- This part stands a round hip actuator on the top plate of a prosthetic thigh.
- Actuator: 77 mm across, with a flat outer face. A hub of 58 mm stands out of that face, and sixteen M3 threads lie round it on a 68 mm circle, evenly spaced, the first 11.25 degrees above the horizontal.
- A nut 75.5 mm across turns 8.5 mm in front of the face.
- Top plate: its surface is 36 mm below the actuator's axis, with a round trough of 38.7 mm radius about that axis. Two M4 screws come up through it, 26 mm to each side and 3.5 mm in front of the actuator's face.
- The actuator's other end rests on a round plug, so this part alone stops it from turning.
- Loads: 1.0 kN of weight, and 96 N m about the axis either way, with the weight or without.
- Needed: five a year, for dry indoor use.

All the torque between actuator and thigh passes here, so I mill one piece from 7075-T6 plate: a 77 mm disc that runs down into a square foot of the same width.

It is 7 mm thick, which leaves 1.5 mm to the turning nut. The 58.04 mm bore centres on the hub. Sixteen M3 screws share 96 N m as 96 / (0.034 x 16) = 176 N each. Their heads sit in counterbores 3.2 mm deep, clear of the nut.

The foot stands on the plate on both sides of the trough, and the disc's lower edge dips into the trough with 0.2 mm of play. Two M4 threads, 10 mm deep, enter the foot from below. With no weight on the leg the foot tips about its far edge, so one screw takes 96 / (0.026 + 0.0385) = 1.5 kN, or 170 MPa in an M4.

The part in CadQuery (millimetres):

```python
"""Attachment ring. The origin is on the actuator's axis, 14.5 mm behind its outer face; y points up and z out of that face."""

import math
import cadquery as cq

PITCH = {2: 0.4, 2.5: 0.45, 3: 0.5, 4: 0.7, 5: 0.8, 6: 1, 8: 1.25, 16: 1}  # ISO coarse; M16 is fine
CLEARANCE = {2: 2.4, 2.5: 2.9, 3: 3.4, 4: 4.5, 5: 5.5, 6: 6.6, 8: 9}
COUNTERBORE = {3: 6, 4: 8, 5: 9.5, 6: 11, 8: 14}
M4_THREAD = 10
DRILL_POINT = 140
LEAD = 0.5  # lead-in chamfer of seats and spigots
SLIP = 0.04  # play on the hub, added to the bore
MOTOR_D = 77
MOTOR_FACE = 14.5
HUB_D = 58
RING_T, RING_FOOT = 7, -36
RING_FEET = [(x, RING_FOOT, MOTOR_FACE + RING_T / 2) for x in (-26, 26)]
SEAT_DEPTH = 3.2  # counterbore for M3


def point_length(d):
    return d / 2 / math.tan(math.radians(DRILL_POINT / 2))


def core_depth(size, depth):
    return depth + 2 * PITCH[size]


def tapped(size, depth):
    """Blind tapped hole, going up y from the origin: thread, core hole and the drill's point."""
    core = size - PITCH[size]
    bottom = core_depth(size, depth)
    return (
        cq.Workplane("XY")
        .polyline([
            (0, 0),
            (size / 2, 0),
            (size / 2, depth),
            (core / 2, depth),
            (core / 2, bottom),
            (0, bottom + point_length(core)),
        ])
        .close()
        .revolve(360, (0, 0, 0), (0, 1, 0))
    )


radius = MOTOR_D / 2
foot_x = math.sqrt(radius**2 - RING_FOOT**2)  # where the round meets the feet

ring = (
    cq.Workplane("XY", origin=(0, 0, MOTOR_FACE))
    .moveTo(radius, 0)
    .threePointArc((0, radius), (-radius, 0))
    .lineTo(-radius, RING_FOOT)
    .lineTo(-foot_x, RING_FOOT)
    .threePointArc((0, -radius), (foot_x, RING_FOOT))
    .lineTo(radius, RING_FOOT)
    .close()
    .moveTo(0, 0)
    .circle((HUB_D + SLIP) / 2)
    .extrude(RING_T)
)
ring = ring.faces("<Z").edges(cq.selectors.RadiusNthSelector(0)).chamfer(LEAD)

ring = (
    ring.faces(">Z")
    .workplane(origin=(0, 0, 0))
    .polarArray(68 / 2, 11.25, 360, 16)
    .cboreHole(CLEARANCE[3], COUNTERBORE[3], SEAT_DEPTH)
)

for foot in RING_FEET:
    ring = ring.cut(tapped(4, M4_THREAD).translate(foot))

result = ring
```
